- Closes the right end of an electronics bay on a window robot against splashes. It stays in place when the front cover is taken off.
- Datum: front face of the bulkhead, on the robot's middle line, at the slide axis; x to the right, heights upward.
- Bulkhead: ends at x = 180. It offers two 3.1 mm holes at x = 169, heights -62 and -112.
- The front cover ends at x = 179.7. From the bulkhead its outline falls forward at 30° from height -24, rounds at a radius of 84 mm into an upright front 43 mm out, turns outward at -100, reaches 45 mm out at -112, and slopes back to the bulkhead at -143.
- No load but handling.
- Quantity: 5 a year.

The cap must not hang on the cover, or the bay could not be opened without it. I fix it to the bulkhead alone, by a flange bent inward from its rear edge.

It is laser-cut from 1.5 mm aluminium, bent once and painted. The face stands just outside x = 180 and follows the cover's outline, so the cover slides in behind it with 0.3 mm to spare. The rounded brow and the small lip at the front are simply part of the cut.

The flange reaches 19 mm inward and is 112 mm high, from -28 to -140. Two 3 mm rivets, 50 mm apart, hold it and keep the face from turning. The face itself begins 3 mm in front of the bulkhead, which leaves room for the bend. The flange has to close this gap, and that sets its height. One from -50 to -125 would be enough for the rivets, but would leave a 3 mm wide slot open into the bay, 23 mm long at the top and 16 mm at the bottom, and let splashes in. As it is, only about 1 mm of the gap's length stays open at each end, where the flange clears the cover by 1 mm.

CAD program (FreeCAD, mm):

```python
"""Right cap. Closes the right end of the electronics bay, flush with the front cover."""

import math
import FreeCAD as App
import Part
from FreeCAD import Vector

BLOCK_X = 155
BLOCK_T = 25
BLOCK_H = 50
SHEET = 1.5
SKIN = 1
HOOD_X = BLOCK_X + BLOCK_T
CROWN = 43
CROWN_R = 83
CROWN_SLOPE = 30
KICK_Z = -100
KICK = 12
LIP = 11.5
KNEE_Z = -143
CAP_FLANGE, CAP_FLANGE_Z, CAP_RIVET_X, CAP_RIVET_Z = 19, (-140, -28), 169, (-112, -62)  # the flange closes the gap between face and bulkhead, and clears the cover by 1
RIVET_HOLE = 3.1
LIP_WAY = Vector(-math.sin(math.radians(KICK)), -math.cos(math.radians(KICK)), 0)
LIP_IN = Vector(-LIP_WAY.y, LIP_WAY.x, 0)
SHOULDER = Vector(1, -BLOCK_H / 2 + SKIN / 2, 0)
BROW = Vector(-CROWN, SHOULDER.y - (CROWN + SHOULDER.x) * math.tan(math.radians(CROWN_SLOPE)), 0)
CREASE = Vector(-CROWN, KICK_Z, 0)
CHIN = CREASE + LIP_IN * SKIN + LIP_WAY * (LIP + SKIN)
KNEE = Vector(-SKIN / 2, KNEE_Z, 0)


def outline(*corners):
    """A face through corners (u, v) or (u, v, radius)."""
    points = [Vector(c[0], c[1], 0) for c in corners]
    bends = []
    for i, corner in enumerate(corners):
        point = points[i]
        if len(corner) == 2:
            bends.append([point])
            continue
        radius = corner[2]
        a = (points[i - 1] - point).normalize()
        b = (points[(i + 1) % len(points)] - point).normalize()
        half = a.getAngle(b) / 2
        reach = radius / math.tan(half)
        middle = point + (a + b).normalize() * (radius / math.sin(half) - radius)
        bends.append([point + a * reach, middle, point + b * reach])
    edges = []
    for i, bend in enumerate(bends):
        edges.append(Part.LineSegment(bends[i - 1][-1], bend[0]).toShape())
        if len(bend) > 1:
            edges.append(Part.Arc(*bend).toShape())
    return Part.Face(Part.Wire(edges))


back = -2 * SHEET
brow = SHOULDER + (BROW - SHOULDER) * ((back - SHOULDER.x) / (BROW.x - SHOULDER.x))
knee = KNEE + (CHIN - KNEE) * ((back - KNEE.x) / (CHIN.x - KNEE.x))
face = outline((back, brow.y), (BROW.x, BROW.y, CROWN_R - 4), (CREASE.x, CREASE.y), (CHIN.x - SKIN, CHIN.y, 2), (back, knee.y))
face.Placement = App.Placement(Vector(HOOD_X, 0, 0), App.Rotation(Vector(1, 1, 1), 120))  # u along y, v along z
cap = face.extrude(Vector(SHEET, 0, 0))

flange = outline(
    (HOOD_X, back - 1),  # overlaps the face by 1, inside its sloping edges
    (HOOD_X, -SHEET, SHEET),
    (HOOD_X - CAP_FLANGE, -SHEET),
    (HOOD_X - CAP_FLANGE, 0),
    (HOOD_X + SHEET, 0, 2 * SHEET),
    (HOOD_X + SHEET, back - 1),
)
flange.translate(Vector(0, 0, CAP_FLANGE_Z[0]))
cap = cap.fuse(flange.extrude(Vector(0, 0, CAP_FLANGE_Z[1] - CAP_FLANGE_Z[0]))).removeSplitter()

for z in CAP_RIVET_Z:
    cap = cap.cut(Part.makeCylinder(RIVET_HOLE / 2, SHEET, Vector(CAP_RIVET_X, 0, z), Vector(0, -1, 0)))

result = cap
Part.show(result)
```
